Each turn of a rolling-piston helium pump pushes one charge of gas out through a port. A self-acting flap must let it out and then shut against the pressure outside.

Distances are from the M4 screw that holds the flap's root:

- Port: 9 mm, centred 28 away, with a flat seat ring around it, 11 outside. Screw face and seat lie in one plane.
- Pocket: 15 wide with a round end about the screw, widening to a 23 mm round room at the port.
- Stop above the flap: flat for 7 mm, then curved upward at radius 130, so that the port end lifts 1.7.
- Pressure on the shut flap: up to 15.8 bar.
- Rate: 48 openings a second, day and night, or 1.5 thousand million a year.
- Gas at about 95 °C, with a little oil.
- Production: 300 a year.

The flap has to bend 48 times a second without tiring, so both of its stresses set the thickness. Rolled onto the stop, 0.3 mm spring steel sees 240 N/mm² (206,000 × 0.3 / 260). Shut over the port, it sees about 440 (1.24 × 1.58 × (4.5 / 0.3)²). At 0.2 mm the second figure would be 990, too much for this many cycles.

The tip is a 13 mm disc, which overlaps the seat ring by 1 mm all round. The waist is only 7 wide. That makes it about half as stiff as a strip of the tip's width, so less gas pressure is lost in lifting it. Radii of 3 lead into both ends.

One screw can't stop the flap from swinging, and the 4.5 mm hole has play on it. The root is therefore 14.8 wide, with 0.1 mm to each wall of the pocket, and its straight sides run on to a square end 7 mm from the screw, where the stop begins to curve. The tip then strays by 0.7 mm at most (0.2 / 7 × 28 - 0.1), and still covers the whole seat ring. With straight sides of only 3.5 mm and 0.2 mm to each wall, the flap could be clamped 6.5° askew (0.4 / 3.5). Its tip would then be 3 mm off centre and uncover the port's edge by 1 mm.

It is laser-cut from flat strip, which needs no die at 300 a year. Tumbling then rounds the edges, where cracks would start.

CAD program (OpenSCAD, mm):

```openscad
// Discharge reed.

$fn = 96;

CLEAR_4 = 4.5;
REED_L = 28;
REED_T = 0.3;
REED_W = 13;
REED_WAIST = 7;
REED_POCKET = 15;
REED_ROOT = 7;
REED_ROOT_W = REED_POCKET - 0.2;
eps = 0.01;

module reed_outline() {
    difference() {
        // 3 mm fillets where the waist meets the root and the tip
        offset(r = -3) offset(delta = 3) union() {
            // the wide root lies in the pocket, 0.1 mm from each wall;
            // its straight sides keep the flap from swinging
            circle(d = REED_ROOT_W);
            translate([0, -REED_ROOT_W / 2]) square([REED_ROOT, REED_ROOT_W]);
            translate([REED_L, 0]) circle(d = REED_W);
            translate([0, -REED_WAIST / 2]) square([REED_L, REED_WAIST]);
        }
        circle(d = CLEAR_4);
    }
}

module reed() {
    linear_extrude(REED_T) reed_outline();
}

reed();
```
